This part closes the blind end of a hydraulic cylinder and passes its pull to a mounting eye. The barrel is steel tube, 101.6 mm outside and 88.9 mm inside. From the barrel's end face, a 12 mm oil port is centred 26 mm in, and must stay open. At full stroke the piston's 30 mm screw head has to stop 15 mm in, against this part. Outside, the eye is a plate 50 mm thick and 70 mm wide; its flat end lies 55 mm from its pin, and the pin's centre is 90 mm beyond the barrel's end. At the relief valve's setting the cylinder pulls with 93 kN. Only return and leak oil reach this end. 400 a year.

The 93 kN runs from barrel to eye through this cap, so the joint to the barrel matters most. I turn the cap from 4 in S355 bar, the barrel's own outside diameter, and butt weld it. A 4.5 mm bevel at the rim makes the groove: a weld of that depth has about 1,370 mm², so 93 kN gives 68 MPa.

An 88.5 mm spigot centres the cap in the bore. It is 15 mm long, so its face is the piston's stop, and it ends 5 mm short of the port's edge. A 1 mm chamfer leads it in. The body outside is 35 mm thick, which puts the eye's pin in its place and gives the eye a flat face to be welded to.

CAD program (FreeCAD, mm):

```python
"""Base cap."""

import FreeCAD as App
import Part
from FreeCAD import Vector

BARREL_D = 101.6
SKIRT_D = 88.5
CAP_SPIGOT, CAP_H, CAP_BEVEL = 15, 35, 4.5

spigot, rim = SKIRT_D / 2, BARREL_D / 2
profile = Part.makePolygon([
    Vector(x, 0, z) for x, z in [
        (0, -CAP_SPIGOT), (spigot - 1, -CAP_SPIGOT), (spigot, 1 - CAP_SPIGOT), (spigot, 0),
        (rim - CAP_BEVEL, 0), (rim, CAP_BEVEL), (rim, CAP_H), (0, CAP_H),
        (0, -CAP_SPIGOT),
    ]
])
cap = Part.Face(profile).revolve(Vector(0, 0, 0), Vector(0, 0, 1), 360)

result = cap
Part.show(result)
```
